Hot R134a at up to 24 bar leaves a rotary compressor through an upward socket, 8.04 mm in bore and 10 mm deep, and this pipe takes it to the next line, whose upward mouth of 8.12 mm bore lies 110 mm to the right, 63 mm to the front and 122 mm below the socket's mouth and needs a 10 mm lap. A pressure switch must stand upright on the way, on a brazed saddle 24 mm long with a 4 mm port; its top comes 59 mm above the pipe's axis, its lead leaves upward, and the condenser's floor is 121 mm above the socket's mouth. The compressor shakes at 47.5 Hz on rubber mounts and takes the pipe with it, and 2,000 units are built a year.

Both sockets face up, so the pipe has to rise, cross over and come down. It is soft copper tube, 7.94 mm outside with a 0.7 mm wall, bent twice at 20 mm radius. That outside diameter fits both sockets directly, so no adapters are needed. At 24 bar the wall sees 2.4 × 6.5 / (2 × 0.7) = 11 MPa.

The crossing runs straight from one socket's axis to the other's, 127 mm between corners. It lies 33 mm above the compressor's socket. With the switch on it the top comes to 33 + 59 = 92 mm, which leaves 29 mm under the condenser's floor for the lead.

The switch's 4 mm hole is drilled in the top of the crossing, 45 mm from the first corner. The bend ends at 20 mm and the saddle begins at 33 mm, so the saddle sits wholly on straight tube. Only the upper wall is drilled.

The part in OpenSCAD (millimetres):

```openscad
// Discharge pipe. The origin is the middle of its inlet end, 10 mm below the mouth
// of the compressor's socket; x points to the right, y to the rear, z up.

$fn = 96;

BASE_Z = 22;
RAIL_DEPTH = 180;
CONDENSER_FIRST = 43;
MOUNT_SEAT = 20;
COMPRESSOR_AT = [50, -160, BASE_Z + MOUNT_SEAT];
DISCHARGE_TOP = 280;
DISCHARGE_TUBE = [7.938, 0.7, 20];
LAP = 10;
HOT_RISER_X = 160;
RISER_Z = 200;
DISCHARGE_Z = 355;
BRANCH_HOLE = 4;
PRESSURE_RUN = 45;

HOT_IN_Y = -RAIL_DEPTH - CONDENSER_FIRST;
DISCHARGE_PORT = COMPRESSOR_AT + [0, 0, DISCHARGE_TOP - LAP];
DISCHARGE_ROUTE = [
    DISCHARGE_PORT,
    [DISCHARGE_PORT.x, DISCHARGE_PORT.y, DISCHARGE_Z],
    [HOT_RISER_X, HOT_IN_Y, DISCHARGE_Z],
    [HOT_RISER_X, HOT_IN_Y, RISER_Z - LAP]
];

d = DISCHARGE_TUBE[0];
wall = DISCHARGE_TUBE[1];
radius = DISCHARGE_TUBE[2];
corners = [for (p = DISCHARGE_ROUTE) p - DISCHARGE_ROUTE[0]];

top = corners[1].z;
end = corners[3].z;
span = norm([corners[2].x, corners[2].y]);
heading = atan2(corners[2].y, corners[2].x);
eps = 0.01;

// A solid rod along the route, in the XZ plane, its two ends longer by extra.
// Each section is [x and z of the bend's centre, angle about it].
module rod(r, extra = 0) {
    steps = $fn / 4;
    sections = concat(
        [[radius, -extra, 180]],
        [for (i = [0:steps]) [radius, top - radius, 180 - 90 * i / steps]],
        [for (i = [0:steps]) [span - radius, top - radius, 90 - 90 * i / steps]],
        [[span - radius, end - extra, 0]]
    );
    n = $fn;
    last = len(sections) - 1;

    polyhedron(
        points = [
            for (s = sections, j = [0:n - 1])
                let (u = 360 * j / n, reach = radius + r * cos(u))
                [s[0] + reach * cos(s[2]), r * sin(u), s[1] + reach * sin(s[2])]
        ],
        faces = concat(
            [[for (j = [n - 1:-1:0]) j]],
            [for (i = [0:last - 1], j = [0:n - 1])
                let (k = (j + 1) % n)
                [i * n + j, i * n + k, (i + 1) * n + k, (i + 1) * n + j]],
            [[for (j = [0:n - 1]) last * n + j]]
        )
    );
}

rotate([0, 0, heading])
    difference() {
        rod(d / 2);
        rod(d / 2 - wall, eps);
        // pressure branch, through the upper wall only
        translate([PRESSURE_RUN, 0, top])
            cylinder(d = BRANCH_HOLE, h = d);
    }
```
